- Link between a robot's shoulder axis J2 and elbow axis J3, parallel and 790 mm apart.
- Datum: J2 axis at the robot's middle plane; z toward J3, y left. The arm lies on the right.
- J2 reducer output: 160 mm round, face y −148, twelve M12 threads on 128. Its fixed case is 238 mm to y −108 and 202 mm to y −140.
- J3 reducer output: 110 mm round, face y −123, eight M10 threads on 80. Its fixed case is 159 mm to y −108 and 133 mm to y −115.
- J2 stop pin at x −6, z 185: 40 mm foot, y −157 to −214; 22 kN, more in a crash.
- J3 bumper: 30 mm, on the elbow, 115 from J3 (at 0°, x 106 and z 45 from it), y −100 to −84; 9 kN just past −82° and +210°, counted from x toward z.
- Cable cover outside: four M8 at x ±44, z 200 and 588.
- Peak torque 4,000 N m at J2, 1,029 at J3.
- Splashed with coolant; 3,000 a year.

Bending and twist call for a closed box. Between the hubs it is about 148 mm wide and 102 mm deep with 6 mm walls. At 4,000 N m the bending stress there is about 37 MPa (second moment 8.0 × 10⁶ mm⁴ with the drafted sides and round corners, 74 mm to the edge).

Ductile iron is chosen because a crash on the stop pin would risk cracking a brittle casting. It is sand cast flat round one long core. The pin's boss, 76 mm across, joins both walls so neither takes the blow alone.

Each output sits in a shallow pilot, 4 mm deep. Screws enter from the outside, through an open pocket at J2 and a scoop at J3. Both seats face the same way and are milled in one clamping, which keeps the axes parallel.

The J2 hub has a skirt round the reducer's case with about 4 mm of room at the 238 mm flange. The case's 202 mm end stands in a 206 mm bore, with 2 mm all round. A straight rib on the inner face meets the J3 bumper at both ends of its travel.

CAD program (CadQuery, mm):

```python
"""Upper arm."""

import cadquery as cq
from math import acos, asin, atan2, copysign, cos, degrees, hypot, radians, sin, tan

UPPER_ARM = 790
DRAFT = 1.5
LEAD_IN = 0.5
PITCH = {3: 0.5, 4: 0.7, 5: 0.8, 6: 1, 8: 1.25, 10: 1.5, 12: 1.75, 16: 2}
CLEAR = {3: 3.4, 4: 4.5, 5: 5.5, 6: 6.6, 8: 9, 10: 11, 12: 13.5, 16: 18}
CAP_HEAD = {3: (5.5, 2.5), 4: (7, 3), 5: (8.5, 4), 6: (10, 5), 8: (13, 6), 10: (16, 8), 12: (18, 10), 16: (24, 14)}  # ISO 4762: head, key


def polar(radius, angle, centre=(0, 0)):
    return centre[0] + radius * cos(radians(angle)), centre[1] + radius * sin(radians(angle))


def bolt_circle(diameter, count, first=0.0, centre=(0, 0)):
    return [polar(diameter / 2, first + 360 * k / count, centre) for k in range(count)]


def grid(us, vs):
    return [(u, v) for u in us for v in vs]


STOP_FOOT = 40
SHOULDER_R = 132
J2_CARRIER_Y = -148
J2_CARRIER = 160
J2_CARRIER_SCREWS = bolt_circle(128, 12, 15)
J2_PIN_AT = (-6, 185)
J2_PIN_BOSS = 76
J2_PIN_DEEP = 94
J2_PIN_TAPER = (37, 30)
J2_RELIEF = 54
ARM_INNER, ARM_OUTER, ARM_PARTING, ARM_WALL, POCKET_Y, ELBOW_R, ELBOW_HUB_Y = -120, -222, -136, 6, -170, 85, -150
ARM_ROWS = [  # height above J2, half width at the parting, half width outside, outer face, corner radius
    (0, 116, 92, -214, 12), (60, 112, 100, ARM_OUTER, 12), (130, 93, 87, ARM_OUTER, 13), (200, 78, 74, ARM_OUTER, 14),
    (270, 74, 71, ARM_OUTER, 14), (640, 74, 71, ARM_OUTER, 14), (720, 77, 73, ARM_OUTER, 14), (UPPER_ARM, 82, 77, ARM_OUTER, 14)]
ARM_COVER_SCREWS = grid((-44, 44), (200, 588))
RAMP_BLEND = 9
J3_CARRIER_Y = -123
J3_CARRIER = 110
J3_CARRIER_SCREWS = bolt_circle(80, 8, 22.5)
BUMPER_AT = (106, 45)
J3_RANGE, BUMPER = (-82, 210), (30, 16)
J3_RIB, J3_RIB_Y, J3_OVERRUN = 20, -88, 2  # the bumper meets a rib on the upper arm just past each end of the range


def half_section(points):
    """Half of a round piece, from (radius, height) points, in the XZ plane."""
    return cq.Workplane("XZ").polyline(points).close()


def rounded(corners):
    """The corner circles of a polygon of (u, v, radius) corners; hollow corners get a negative radius."""
    if sum(a[0] * b[1] - b[0] * a[1] for a, b in zip(corners, corners[1:] + corners[:1])) < 0:
        corners = corners[::-1]
    circles = []
    for k, (u, v, r) in enumerate(corners):
        a, b = ((cq.Vector(*corners[i % len(corners)][:2]) - cq.Vector(u, v)).normalized() for i in (k - 1, k + 1))
        centre = cq.Vector(u, v) + (a + b) * (r / abs(a.cross(b).z))
        circles.append((centre.x, centre.y, copysign(r, b.cross(a).z)))
    return circles


def oblong(u0, v0, u1, v1, r):
    return rounded([(u0, v0, r), (u1, v0, r), (u1, v1, r), (u0, v1, r)])


def belt(circles, inset=0.0, plane="XY", origin=(0, 0, 0)):
    """A closed line that runs anticlockwise round (u, v, radius) circles."""
    circles = [(u, v, r - inset) for u, v, r in circles]
    pairs = list(zip(circles, circles[1:] + circles[:1]))
    ways = [degrees(atan2(b[1] - a[1], b[0] - a[0]) - acos((a[2] - b[2]) / hypot(b[0] - a[0], b[1] - a[1]))) for a, b in pairs]
    line = cq.Workplane(plane, origin=origin).moveTo(*polar(circles[0][2], ways[-1], circles[0]))
    for k, (a, b) in enumerate(pairs):
        if a[2]:
            turn = (ways[k] - ways[k - 1]) % copysign(360, a[2])
            line = line.threePointArc(*(polar(a[2], ways[k - 1] + turn * t, a) for t in (0.5, 1)))
        line = line.lineTo(*polar(b[2], ways[k], b))
    return line.close()


def lofted(sections, ruled=False):
    return cq.Workplane(obj=cq.Solid.makeLoft([section.val() for section in sections], ruled))


def side(name, level, centre=(0, 0)):
    """The workplane that looks along "+Y" or "-Y", out of the metal, about an (x, z) centre."""
    return cq.Workplane(cq.Plane((centre[0], level, centre[1]), (1, 0, 0), (0, 1 if name == "+Y" else -1, 0)))


def turned(on, profile, places=((0, 0),)):
    """Round pieces that stand at places on a side, from half a section in the XZ plane."""
    piece = profile.revolve(360, (0, 0), (0, 1)).val()
    return on.pushPoints(list(places)).eachpoint(lambda loc: piece.moved(loc), True)


def pad(circles, base, top, edge=0.0, draft=DRAFT):
    """A drafted boss between two levels of y, with its top edge rounded."""
    inset = abs(top - base) * tan(radians(draft))
    boss = lofted([belt(circles, 0, "XZ", (0, base, 0)), belt(circles, inset, "XZ", (0, top, 0))], ruled=True)
    if edge:
        boss = boss.faces(">Y" if top > base else "<Y").edges().fillet(edge)
    return boss


def hub(on, corners):
    """A round body about a side's centre, from (radius, height, corner radius) points."""
    return turned(on, belt(rounded(corners), plane="XZ"))


def faired(rows, count):
    """Rows at even steps, on curves through the given ones that never overshoot them."""
    rates = [[(v - u) / (b[0] - a[0]) for u, v in zip(a, b)] for a, b in zip(rows, rows[1:])]
    slopes = [rates[0], *([2 * p * q / (p + q) if p * q > 0 else 0 for p, q in zip(a, b)] for a, b in zip(rates, rates[1:])), rates[-1]]
    for i in range(count):
        x = rows[0][0] + (rows[-1][0] - rows[0][0]) * i / (count - 1)
        k = max(j for j in range(len(rates)) if rows[j][0] <= x)
        h = rows[k + 1][0] - rows[k][0]
        t = (x - rows[k][0]) / h
        yield [a + (b - a) * t * t * (3 - 2 * t) + h * t * (1 - t) * (p * (1 - t) - q * t) for a, b, p, q in zip(rows[k], rows[k + 1], slopes[k], slopes[k + 1])]


def bore(on, d, depth, mouth=0, fit=True):
    """A round seat from mouth to depth below the side. A fit has a lead-in."""
    r = d / 2
    lead = [(r + LEAD_IN, 0), (r + LEAD_IN, -mouth), (r, -mouth - LEAD_IN)][not mouth:] if fit else [(r, 0)]
    return turned(on, half_section([(0, 0), *lead, (r, -depth), (0, -depth)]))


def holes(on, places, d, depth, thread=None, head=None, sink=0):
    """Drilled holes. thread: (size, depth); head: (diameter, height) of a counterbore that stands on the side; sink: a countersink's diameter."""
    r, wide = d / 2, (thread[0] if thread else d) / 2
    points = [(0, head[1]), (head[0] / 2, head[1]), (head[0] / 2, 0)] if head else [(0, 0)]
    points += [(sink / 2, 0), (wide, wide - sink / 2)] if sink else [(wide, 0)]
    if thread:
        points += [(wide, -thread[1]), (r, -thread[1])]
    points += [(r, -depth), (0, -depth - r * tan(radians(20)))]
    return turned(on, half_section(points), places)


def tapped(on, places, size, depth, head=None):
    return holes(on, places, round(size - PITCH[size] + 0.01, 1), depth + 2 * PITCH[size], (size, depth), head)


def clear(on, places, size, depth, sunk=0.0):
    """Clearance holes for cap screws, whose heads lie in a counterbore if metal stands sunk high on the side."""
    return holes(on, places, CLEAR[size], depth, head=(CAP_HEAD[size][0] + (2 if size > 6 else 1), sunk) if sunk else None)


def countersunk(on, places, size, depth):
    return holes(on, places, CLEAR[size], depth, sink=round(2.24 * size + 0.1, 1))  # ISO 10642


def arm_section(z, wide, narrow, outer, r, wall=0):
    """Across the upper arm: widest at the parting, with a flat outer face."""
    right = [(narrow - wall, outer + wall, r - wall / 2), (wide - wall, ARM_PARTING, 0), (wide - wall - 1, ARM_INNER - wall, 10 - wall * 0.7)]
    return belt(rounded(right + [(-u, v, c) for u, v, c in right[::-1]]), origin=(0, 0, z))


def j3_rib_ends():
    """The round ends of the rib, on the circle that the bumper runs on."""
    radius, way = hypot(*BUMPER_AT), degrees(atan2(*BUMPER_AT[::-1]))
    past = J3_OVERRUN + 2 * degrees(asin((BUMPER[0] + J3_RIB) / 4 / radius))
    return [(*polar(radius, way + end + copysign(past, end), (0, UPPER_ARM)), J3_RIB / 2) for end in J3_RANGE]


def upper_arm_skin():
    ramp = rounded([(-226, 680, 0), (-222.5, 712, 40), (ELBOW_HUB_Y + 2, UPPER_ARM + 1, 0), (-240, UPPER_ARM + 1, 0)])
    scoop = [oblong(-54, 728, 54, 830, 16), oblong(-50, 660, 50, 850, 30)]
    skin = (
        lofted([arm_section(*row) for row in faired(ARM_ROWS, 20)])
        .cut(belt(ramp, plane="YZ", origin=(-100, 0, 0)).extrude(200))
        .edges(cq.selectors.BoxSelector((-100, -230, 700), (100, -140, UPPER_ARM - 1)))
        .filter(lambda e: e.geomType() != "LINE")
        .fillet(RAMP_BLEND)
    )
    return (
        skin
        .union(hub(side("-Y", 0), [(0, 98, 0), (SHOULDER_R - 1, 98, 3), (SHOULDER_R, -ARM_PARTING, 0), (SHOULDER_R - 0.5, 146, 30), (99, 219, 8), (0, 219, 0)]))
        .union(hub(side("-Y", 0, (0, UPPER_ARM)), [(0, 116, 0), (ELBOW_R - 0.5, 116, 4), (ELBOW_R, -ARM_PARTING, 0), (ELBOW_R - 0.5, -ELBOW_HUB_Y, 10), (0, -ELBOW_HUB_Y, 0)]))
        .union(pad(j3_rib_ends(), ARM_INNER - 2, J3_RIB_Y, 2, 1))
        .union(pad(oblong(-121, -6, -96, 6, 5), -160, -204, 2))  # rib that shows J2's zero
        .cut(hub(side("-Y", 0), [(0, 96, 0), (123.5, 96, 0), (122.5, 122, 3), (106, 122, 3), (105.5, 135, 2), (0, 135, 0)]))  # skirt over the reducer
        .cut(pad([(0, 0, 86), (62, 70, 18), (-62, 70, 18)], POCKET_Y - 2, POCKET_Y - 58, draft=-2))
        .cut(lofted([belt(scoop[0], 7, "XZ", (0, ELBOW_HUB_Y - 1, 0)), belt(scoop[1], 0, "XZ", (0, -226, 0))], ruled=True))
    )


def upper_arm_room():
    boss = cq.Workplane("XZ", origin=(J2_PIN_AT[0], ARM_OUTER, J2_PIN_AT[1])).circle(J2_PIN_BOSS / 2).extrude(ARM_OUTER - ARM_INNER)
    return (
        lofted([arm_section(*row, ARM_WALL) for row in list(faired(ARM_ROWS, 20))[4:-4]])
        .union(lofted([belt(oblong(-half, -212, half, inner, 10), origin=(0, 0, z)) for z, half, inner in ((60, 58, -180), (110, 66, -178), (175, 62, -132))], ruled=True))
        .union(lofted([belt(oblong(-half, outer, half, inner, 10), origin=(0, 0, z)) for z, half, outer, inner in ((615, 60, -210, -131), (690, 46, -190, -131), (730, 40, -186, -158))], ruled=True))
        .cut(boss)  # the stop pin's boss joins both walls
    )


J2_CARRIER_SEAT, J3_CARRIER_SEAT = side("+Y", J2_CARRIER_Y + 4), side("+Y", J3_CARRIER_Y + 4, (0, UPPER_ARM))
J2_BOLT_SEAT, J3_BOLT_SEAT, ARM_FACE = side("-Y", POCKET_Y), side("-Y", -140, (0, UPPER_ARM)), side("-Y", ARM_OUTER)
J2_PIN_SEAT, J2_SCREW_SEAT = side("+Y", ARM_INNER, J2_PIN_AT), side("-Y", ARM_OUTER - 0.2, J2_PIN_AT)

arm = upper_arm_skin().cut(upper_arm_room())

# tooling holes, through both walls
arm = arm.cut(holes(ARM_FACE, [(22, 148), (0, 400), (0, 640)], 8.5, ARM_INNER - ARM_OUTER + 1))

# reducer room and J2 carrier pilot
arm = arm.cut(bore(J2_CARRIER_SEAT.workplane(offset=10), 206, 10, fit=False))
arm = arm.cut(bore(J2_CARRIER_SEAT, J2_CARRIER, 4))

# stop pin: relief, seat and screw
arm = arm.cut(bore(J2_PIN_SEAT.workplane(offset=1), J2_RELIEF, J2_PIN_TAPER[1] + 1, fit=False))
arm = arm.cut(bore(J2_PIN_SEAT, STOP_FOOT, J2_PIN_DEEP, mouth=J2_PIN_TAPER[1]))
arm = arm.cut(countersunk(J2_SCREW_SEAT, [(0, 0)], 6, 9))

# gate pad
arm = arm.cut(cq.Workplane("XZ", origin=(0, ARM_PARTING - 16, -SHOULDER_R - 8)).slot2D(44 + 21, 21).extrude(-55))

# elbow hub and J3 carrier pilot
arm = arm.cut(bore(J3_CARRIER_SEAT.workplane(offset=3), 2 * ELBOW_R + 4, 3, fit=False))
arm = arm.cut(bore(J3_CARRIER_SEAT, J3_CARRIER, 4))

# carrier screws
arm = arm.cut(clear(J2_BOLT_SEAT, J2_CARRIER_SCREWS, 12, 23, sunk=3))
arm = arm.cut(clear(J3_BOLT_SEAT, J3_CARRIER_SCREWS, 10, 18, sunk=12))

# grease plugs
arm = arm.cut(tapped(J2_BOLT_SEAT, [(0, 0)], 10, 25.5, head=(16, 3)))
arm = arm.cut(tapped(J3_BOLT_SEAT, [(0, 0)], 10, 20.5, head=(16, 12)))

# equipment hole and cover screws
arm = arm.cut(tapped(ARM_FACE, [(56, 140)], 5, 14))
arm = arm.cut(tapped(ARM_FACE, ARM_COVER_SCREWS, 8, 13))

result = arm
```
